A rinsing, filling and corking machine needs a wet work deck, 12 a year, on a 2,590 × 1,101 mm frame with 60 mm wide edge rails and cross bearers up to 690 mm apart. From the frame's front left corner, nine spindle units (80 mm body, three M8 screws on a 106 mm circle) hang at (382.2, 352), (604, 554), (875.9, 427.2), (1047.6, 595), (1272.7, 511.9), (1599, 664), (1946.8, 571), (2239, 639) and (2326.4, 352), the sixth with 2.5 kN; 100 mm square posts rise at x = 50, 1,242 and 2,540, y = 50 and 1,051. A corker stand takes M8 screws on 140 × 82 mm round (2239, 959), with two cables up its middle; M8 screws hold distributors at (497, 554) and (1599, 771); 20 mm glands sit at (459, 554) and (1599, 809), a 24 mm drain at (554, 904). Doors 8 mm thick close flush with the frame, front and rear, reaching 6 mm below the deck's top.

The spindles' gears mesh only if their centres are right, so all nine positions are cut in one plate in one laser setting. It is 304, for water and wine.

Thickness is 8 mm. That gives the M8 threads six turns, so units screw down without nuts underneath. In the widest bay, a plate held at its edges sags about 0.0072 × 2,500 × 690² / 9.05 × 10⁶ = 0.95 mm under a load like the heaviest spindle's, to be checked with the tank full.

The spindle holes are 81 mm for 80 mm bodies, and the screws have 1 mm of play too, so each gear mesh is checked and set at assembly. Notches of 101 mm let the deck drop over the posts with 0.5 mm a side. Front and rear edges are set back 8 mm, so the doors close against them. A 26 mm hole passes the drain and a 24 mm hole the corker's cables.

The part in build123d (millimetres):

```python
"""Deck. The frame's front left corner lies at x = 1066, y = 436, and the deck's underside at z = 0."""

import math
from collections import namedtuple
from functools import cache
from build123d import *

PITCH = {3: 0.5, 4: 0.7, 5: 0.8, 6: 1.0, 8: 1.25, 10: 1.5, 12: 1.75, 16: 2.0}  # ISO metric coarse threads
CLEAR = {3: 3.4, 4: 4.5, 5: 5.5, 6: 6.6, 8: 9, 10: 11, 12: 13.5, 16: 17.5}  # clearance holes
COUNTERBORE = {3: 6, 4: 7.5, 5: 9, 6: 11, 8: 14}
SUNK_HEAD = 2.24  # ISO 10642, times the thread
PZ = (0, 0, 1)
NZ = (0, 0, -1)
CABLE_HOLE = 24  # for the corker's two cables
LINE_Y = 668  # the conveyor's centre line
MONO_X = (1066, 3656)
MONO_Y = (436, 1537)
MONO_MIDDLE = 2308
MONO_POST = 100
DECK_T = 8
PANE_T = 8
MODULE = 5
STAR_TEETH, TURRET_TEETH, FILLER_TEETH = 48, 72, 96  # rinser and corker are of one size
RINSER, FILLER, CORKER, RINSER_EXIT, FILLER_ENTRY = (1670, 990), (2665, 1100), (3305, 1075), -25, 205
UNIT_PCD = 106
UNIT_BODY = 80
DISTRIBUTORS = {"rinser": 180, "filler": 90}
DECK_GLAND_R = 145
DRIP_PAN_AT = (1620, 1240)
DRAIN = (24, 100)
CORKER_PLATE_T = 12
CORKER_COLUMN_Y = 320
CORKER_FOOT = (170, 112)
Bore = namedtuple("Bore", "at along d depth tap blind head sink", defaults=(False, False, None, None))
STANDING = (Align.CENTER, Align.CENTER, Align.MIN)


def drilled(d, points, along, depth):
    return [Bore(p, along, d, depth) for p in points]


def cleared(m, points, along, depth, head=0, sunk=False):
    """Clearance holes for screws; head: the depth of a counterbore."""
    return [Bore(p, along, CLEAR[m], depth, head=(COUNTERBORE[m], head) if head else None, sink=round(SUNK_HEAD * m + 0.1, 1) if sunk else None) for p in points]


def tapped(m, points, along, depth, blind=False):
    return [Bore(p, along, m, depth, True, blind) for p in points]


def facing(at, way):
    """The place at a point whose Z points the given way."""
    return Location(Plane(origin=at, z_dir=way))


def cut_holes(holes):
    """Cuts the holes into the part that is being built. Under a blind thread the tap drill goes three pitches on."""
    kinds = {}
    for h in holes:
        kinds.setdefault(h[2:], []).append(facing(h.at, h.along))
    for (d, depth, tap, blind, head, sink), places in kinds.items():
        with Locations(*places):
            Cylinder(d / 2, depth, align=STANDING, mode=Mode.SUBTRACT)
            if tap and blind:
                Cylinder(round(d - PITCH[d], 1) / 2, depth + 3 * PITCH[d], align=STANDING, mode=Mode.SUBTRACT)
            if head:
                Cylinder(head[0] / 2, head[1], align=STANDING, mode=Mode.SUBTRACT)
            if sink:
                Cone(sink / 2, d / 2, (sink - d) / 2, align=STANDING, mode=Mode.SUBTRACT)


def block(x, y, z, mode=Mode.ADD):
    """A box between pairs of coordinates."""
    with Locations((sum(x) / 2, sum(y) / 2, sum(z) / 2)):
        Box(abs(x[1] - x[0]), abs(y[1] - y[0]), abs(z[1] - z[0]), mode=mode)


def span(width, middle=0):
    return middle - width / 2, middle + width / 2


def grid(xs, ys, z=0):
    return [(x, y, z) for x in xs for y in ys]


def polar(r, angle, centre=(0, 0)):
    return centre[0] + r * math.cos(math.radians(angle)), centre[1] + r * math.sin(math.radians(angle))


def circle_of(count, d, z=0, start=0):
    return [(*polar(d / 2, start + k * 360 / count), z) for k in range(count)]


MONO_POST_XS = (MONO_X[0] + MONO_POST / 2, MONO_MIDDLE, MONO_X[1] - MONO_POST / 2)
MONO_DEPTH, MONO_CENTRE_Y = MONO_Y[1] - MONO_Y[0], sum(MONO_Y) / 2


def meeting(a, ra, b, rb):
    """The point that lies ra from a and rb from b, to the right of the way from a to b."""
    d = math.dist(a, b)
    return polar(ra, math.degrees(math.atan2(b[1] - a[1], b[0] - a[0]) - math.acos((ra * ra + d * d - rb * rb) / (2 * ra * d))), a)


def pitch_r(teeth):
    return MODULE * teeth / 2


def beside_line(turret, teeth, side):
    """A star that touches both the conveyor's centre line and a turret."""
    y = LINE_Y + pitch_r(STAR_TEETH)
    return turret[0] + side * math.sqrt(pitch_r(teeth + STAR_TEETH) ** 2 - (turret[1] - y) ** 2), y


RINSER_STAR, MAIN_STAR = polar(pitch_r(TURRET_TEETH + STAR_TEETH), RINSER_EXIT, RINSER), polar(pitch_r(FILLER_TEETH + STAR_TEETH), FILLER_ENTRY, FILLER)
WHEELS = {  # in the bottles' order: centre and teeth
    "infeed star": (beside_line(RINSER, TURRET_TEETH, -1), STAR_TEETH), "rinser": (RINSER, TURRET_TEETH), "rinser star": (RINSER_STAR, STAR_TEETH),
    "link star": (meeting(MAIN_STAR, pitch_r(2 * STAR_TEETH), RINSER_STAR, pitch_r(2 * STAR_TEETH)), STAR_TEETH), "main star": (MAIN_STAR, STAR_TEETH), "filler": (FILLER, FILLER_TEETH),
    "transfer star": (meeting(FILLER, pitch_r(FILLER_TEETH + STAR_TEETH), CORKER, pitch_r(TURRET_TEETH + STAR_TEETH)), STAR_TEETH), "corker": (CORKER, TURRET_TEETH),
    "outfeed star": (beside_line(CORKER, TURRET_TEETH, 1), STAR_TEETH)}
DECK_GLANDS, DRAIN_AT = [polar(DECK_GLAND_R, turn, WHEELS[name][0]) for name, turn in DISTRIBUTORS.items()], (DRIP_PAN_AT[0], DRIP_PAN_AT[1] + DRAIN[1])
UNIT_HOLES = cleared(8, circle_of(3, UNIT_PCD, 12, 90), NZ, 12)
DISTRIBUTOR_HOLES = cleared(8, [(107, 0, 12)], NZ, 12)
CORKER_FOOT_HOLES = tuple(cleared(8, grid(span(CORKER_FOOT[0] - 30), span(CORKER_FOOT[1] - 30), CORKER_PLATE_T), NZ, CORKER_PLATE_T))
DECK_HOLES = [h for (x, y), _ in WHEELS.values() for h in drilled(UNIT_BODY + 1, [(x, y, 0)], PZ, DECK_T) + tapped(8, [(x + u.at[0], y + u.at[1], 0) for u in UNIT_HOLES], PZ, DECK_T)]
DECK_HOLES += tapped(8, [(CORKER[0] + h.at[0], CORKER[1] + CORKER_COLUMN_Y + h.at[1], 0) for h in CORKER_FOOT_HOLES], PZ, DECK_T)
DECK_HOLES += tapped(8, [(*polar(DISTRIBUTOR_HOLES[0].at[0], turn, WHEELS[name][0]), 0) for name, turn in DISTRIBUTORS.items()], PZ, DECK_T)
DECK_HOLES += drilled(20, [(*p, 0) for p in DECK_GLANDS], PZ, DECK_T) + drilled(DRAIN[0] + 2, [(*DRAIN_AT, 0)], PZ, DECK_T) + drilled(CABLE_HOLE, [(CORKER[0], CORKER[1] + CORKER_COLUMN_Y, 0)], PZ, DECK_T)


@cache
def make_deck():
    with BuildPart() as deck:
        block(MONO_X, (MONO_Y[0] + PANE_T, MONO_Y[1] - PANE_T), (0, DECK_T))
        for x in MONO_POST_XS:
            for y in span(MONO_DEPTH - MONO_POST, MONO_CENTRE_Y):
                block(span(MONO_POST + 1, x), span(MONO_POST + 1, y), (0, DECK_T), Mode.SUBTRACT)
        cut_holes(DECK_HOLES)
    return deck.part


result = make_deck()
```
